Ring for the rear end of a servo rotor, turning at up to 4000 rpm just beyond the stator, whose 68.9 mm bore must pass over it at assembly. It closes off the magnets at that end and gives the balancing station somewhere to add weight.

Datum is the end face of the rotor core. The core is 60 mm across; ten magnets on it reach 67.2 mm, and a glass band wound over them brings the rotor to 68 mm. The ring presses onto a straight-knurled steel seat of 28.04 mm, which extends 4.5 mm beyond the core. The core's keyway, 4 mm wide with its floor 12.6 mm from the axis, runs on open for 19.5 mm beyond the core, through the seat and the 27.8 mm shaft behind it. Ten holes of 7 mm on a 45 mm circle open in the core's end face. It must not carry the magnets' flux. The rotor weighs about 1.6 kg and reaches 120 °C. Correction is by putty, never by drilling the core. We make 10,000 rotors a year.

Steel would short the magnets' ends, so the ring is aluminium 6061, turned from bar.

It is 68 mm across, flush with the band, so it passes the stator's bore with just over 0.4 mm to spare all round and fully covers the magnets' ends. At 4 mm thick it stays on the 4.5 mm of seat.

The 28 mm bore is 0.04 mm tight. Aluminium outgrows steel by about 12 millionths per degree, so 100 degrees of warming takes 0.034 mm of that away. The smooth grip nearly vanishes, and the knurl biting into the softer ring has to hold it.

A groove in the outer face, from 40 to 58 mm across and 2.5 mm deep, takes the putty. Filled over a quarter of its turn at 2 g/cm³ it corrects 39 g·mm. The open keyway behind the core, 100 mm³ of missing steel 13.2 mm from the axis, alone lacks about 10 g·mm. Ten holes of 4 mm on a 54 mm circle would be too little: each holds 50 mm³, about 0.1 g, which corrects 2.7 g·mm, and five neighbouring holes together reach 8.8 g·mm. They would also overlap those in the core by up to 1 mm, where putty could escape; the groove's 1.5 mm floor keeps the core's holes shut. The bore's edges are broken by 0.3 mm so that the ring starts square on its seat.

The model, in CadQuery:

```python
"""Balance ring."""

import cadquery as cq

BREAK = 0.3
CORE_SEAT_D = 28
BALANCE_D, BALANCE_T = 68, 4
BALANCE_GROOVE = (40, 58, 2.5)  # inner and outer diameter, and depth

seat = CORE_SEAT_D

bore, r = seat / 2, BALANCE_D / 2
# The groove takes balancing putty; its floor keeps the core's holes shut
inner, outer, floor = BALANCE_GROOVE[0] / 2, BALANCE_GROOVE[1] / 2, BALANCE_T - BALANCE_GROOVE[2]
ring = (
    cq.Workplane("XZ")
    .polyline([
        (bore + BREAK, 0), (r, 0), (r, BALANCE_T - BREAK), (r - BREAK, BALANCE_T),
        (outer, BALANCE_T), (outer, floor), (inner, floor), (inner, BALANCE_T),
        (bore + BREAK, BALANCE_T), (bore, BALANCE_T - BREAK), (bore, BREAK),
    ])
    .close()
    .revolve(360, (0, 0, 0), (0, 1, 0))
)

result = ring
```
